A plush dog's tail wags about 20 degrees each way on this piece, which turns a rod's stroke into the swing. Its datum is the point where the pivot axis, the tail's axis and the drive arm cross at right angles: two case walls with 4.2 mm holes, split along the pivot axis where the case's halves meet, lie at 4.2 to 5.6 mm and 15.6 to 17 mm down the pivot axis, the PA6 rod's 4.2 mm eye works 17.3 mm out on the arm's axis, and its two lips leave a gap of 3.4 mm for assembly. The soft tail core's tang, 5 x 3.6 mm and 12 mm long with barbs 0.3 mm proud on its two narrow sides, is pressed in from 15 mm out along the tail; the torque is under 5 mN m at 2 Hz, 100,000 are built a year, and the moulds have no side cores.

Three directions meet in this piece, and the mould opens along only one. I lay post and arm in the parting plane and form the tail's socket with a blade along the opening direction.

- The 4 mm post reaches both walls. Hub and a 7 mm collar lie on either side of the first wall with 0.6 mm of play, so the lever can't slide out.
- The arm tapers to 2.6 mm and ends in a 4 mm ball, because the rod tilts as the tail swings. Flats 3 mm apart let the ball pass the 3.4 mm lips; turned, it is held behind them.
- The socket has walls of about 1.5 mm round the tang.

Acetal runs well in the case's holes and against the PA6 eye. At 5 mN m the ball sees only 0.3 N.

CAD program (CadQuery, mm):

```python
"""Tail lever. A socket for the tail along Z, the post along Y and a ball-ended arm along X. Hub and collar lie on either side of the case's wall."""

import math
import cadquery as cq

WALL = 1.4
PLAY = 0.3
TAIL_HOUSING = [(17, -11.8, 4), (17, 6, 3), (4.2, 6, 2), (4.2, -8, 1)]  # the case's slanted end: along the tail's post, out toward the tail, radius
TAIL_ARM = 17.3
TAIL_BALL_D = 4
TAIL_NECK_D = 2.6
TAIL_POST_D, TAIL_COLLAR_D, TAIL_HUB, TAIL_SOCKET = 4, 7, (8, 6.6, -3, 15), (5, 3.6, 12)  # hub: along the post, across, foot, top
TAIL_BALL_FLATS = 3


def wedge(x, y, z0, z1, draft):
    """A block of size x by y at z0 that narrows toward z1."""
    inset = abs(z1 - z0) * math.tan(math.radians(draft))
    return (
        cq.Workplane("XY", origin=(0, 0, z0))
        .rect(x, y)
        .workplane(offset=z1 - z0)
        .rect(x - 2 * inset, y - 2 * inset)
        .loft(ruled=True)
    )


along, wide, foot, top = TAIL_HUB
lever = wedge(wide, along, 0, foot, 0.6).union(wedge(wide, along, 0, top, 0.6))

for d, start, end in (
    (TAIL_POST_D, 0, TAIL_HOUSING[0][0]),
    (TAIL_COLLAR_D, TAIL_HOUSING[2][0] + WALL + PLAY + 0.1, TAIL_HOUSING[2][0] + 2 * WALL + PLAY),
):
    lever = lever.union(cq.Workplane("ZX", origin=(0, start, 0)).circle(d / 2).extrude(end - start))

arm = (
    cq.Workplane("XY")
    .polyline([(0, 0), (0, TAIL_POST_D / 2 + 0.3), (TAIL_ARM - 1, TAIL_NECK_D / 2), (TAIL_ARM - 1, 0)])
    .close()
    .revolve(360, (0, 0, 0), (1, 0, 0))
)
flat = math.degrees(math.asin(TAIL_BALL_FLATS / TAIL_BALL_D))
ball = cq.Workplane("XY", origin=(TAIL_ARM, 0, 0)).sphere(TAIL_BALL_D / 2, angle1=-flat, angle2=flat)
socket = wedge(TAIL_SOCKET[1], TAIL_SOCKET[0], top, foot + WALL, 0.6)

result = lever.union(arm).union(ball).cut(socket)
```
